A vacuum vessel needs a fixed socket at each port, into which a removable valve is plugged. Heights are from the vessel's outer face.

- Below: a hole through a 6.5 mm plastic wall, with a straight 1/8-27 pipe thread of 10.24 mm major diameter. The flat round it is 22 mm across.
- Above: the valve's male Luer cone (ISO 80369-7, 3.96 mm at the tip, 6% taper). Its tip stands at 4.7 mm, wedged 5.8 mm deep.
- A lock collar, its mouth at 6.9 mm, pulls on this part with a right-hand, two-start thread: lead 5 mm, 8 mm major diameter, 7 mm at the crests.
- Seal against 95 kPa of vacuum, and stay put when the collar is undone with 45 N mm.
- Bear 5 N sideways at 37.5 mm.
- Pass liquid through at least 1.5 mm.
- Resist buffers, ethanol and bleach at 4 to 40 °C.
- Make 30,000 a year.

The tapped hole is straight, so a taper shank can wedge in it and seal with PTFE tape. I make the shank 9.99 mm at its tip, 7 mm down, and 10.43 mm at the face: 0.19 mm tight. The hexagon, 11.1 mm across flats, starts 1 mm above the wall so that it cannot bottom before the thread is tight.

The cone's tip at 4.7 mm and its 5.8 mm of wedging put the mouth at 10.5 mm. The socket is 8.5 mm deep, which leaves 2.7 mm below the tip, so the tapers meet first. Two lugs, 7.78 mm across, take the collar; their undersides rise 0.76 mm to follow its thread.

Polypropylene suits the liquids, and 30,000 a year suits injection moulding. The shank is cored to 5.5 mm to keep its wall moderate, and the passage is 2 mm. At the neck's foot, 5 N × 34 mm gives under 7 MPa.

CAD program (CadQuery, mm):

```python
"""Port connector. Female Luer lock on a 1/8 NPT shank."""

from math import asin, cos, pi
import cadquery as cq

LUER_TAPER = 0.06
LUER_MOUTH = 4.29
LUER_L = 8.5
LUG_D = 7.78
LUG_T = 1.2
LUG_W = 3.4
LOCK_CREST = 7
LOCK_LEAD = 5
LUG_RISE = LOCK_LEAD * asin(2 * LUG_W / (LUG_D + LOCK_CREST)) / pi  # a lug's underside follows the thread
BORE, LEAD_IN = 2, 0.5
ROOT_R = 0.5
PIPE_TAPER, STAND_OFF = 1 / 16, 1  # the hexagon stays clear of the wall
SHANK_TIP = 9.99
SHANK_PITCH = 0.941
SHANK_IN = 7
HEX_AF, HEX_CORNERS, HEX_TOP, CONNECTOR_D, CONNECTOR_H = 11.1, 12.4, 3.5, 6.7, 10.5
SHANK_BORE = 5.5


def turned(*profile):
    """A solid about Z, through points (diameter, z)."""
    return (
        cq.Workplane("XZ")
        .polyline([(d / 2, z) for d, z in profile])
        .close()
        .revolve(360, (0, 0, 0), (0, 1, 0))
    )


def luer_socket(top):
    """The room of a female Luer cone, which opens at top."""
    floor = top - LUER_L
    cone = [(LUER_MOUTH - LUER_TAPER * depth, top - depth) for depth in (LEAD_IN, LUER_L)]
    return turned((0, top), (LUER_MOUTH + 2 * LEAD_IN, top), *cone, (BORE, floor - 0.5), (0, floor - 0.5))


def luer_lugs(top):
    """The two lock lugs of a female Luer hub."""
    lug = (
        cq.Workplane("YZ")
        .polyline([
            (-LUG_W / 2, top),
            (-LUG_W / 2, top - LUG_T),
            (LUG_W / 2, top - LUG_T + LUG_RISE),
            (LUG_W / 2, top),
        ])
        .close()
        .extrude(LUG_D)
        .intersect(cq.Workplane("XY").circle(LUG_D / 2).extrude(top))
    )
    return [lug, lug.rotate((0, 0, 0), (0, 0, 1), 180)]


def pipe_thread(tip, depth, pitch):
    """The outline of an NPT shank that stands depth below z = 0, from its chamfered tip up to the hexagon."""
    return [(0, -depth), (tip - pitch, -depth), *[(tip + PIPE_TAPER * z, z - depth) for z in (pitch / 2, depth + STAND_OFF)]]


socket, lugs = luer_socket(CONNECTOR_H), luer_lugs(CONNECTOR_H)
shank = turned(*pipe_thread(SHANK_TIP, SHANK_IN, SHANK_PITCH), (0, STAND_OFF))
bore = turned((0, -SHANK_IN), (SHANK_BORE, -SHANK_IN), (SHANK_BORE - 0.2, 0), (BORE, 1), (BORE, HEX_TOP), (0, HEX_TOP))
hub = cq.Workplane("XY", origin=(0, 0, HEX_TOP)).circle(CONNECTOR_D / 2).extrude(CONNECTOR_H - HEX_TOP)

part = (
    cq.Workplane(cq.Plane(origin=(0, 0, STAND_OFF), xDir=(0, 1, 0), normal=(0, 0, 1)))
    .polygon(6, HEX_AF / cos(pi / 6))
    .extrude(HEX_TOP - STAND_OFF)
    .intersect(cq.Workplane("XY").circle(HEX_CORNERS / 2).extrude(HEX_TOP))
    .union(hub)
    .faces("|Z")
    .faces("<Z[1]")
    .edges(cq.selectors.RadiusNthSelector(0))
    .fillet(ROOT_R)
)
for piece in (*lugs, shank):
    part = part.union(piece)

result = part.cut(socket).cut(bore)
```
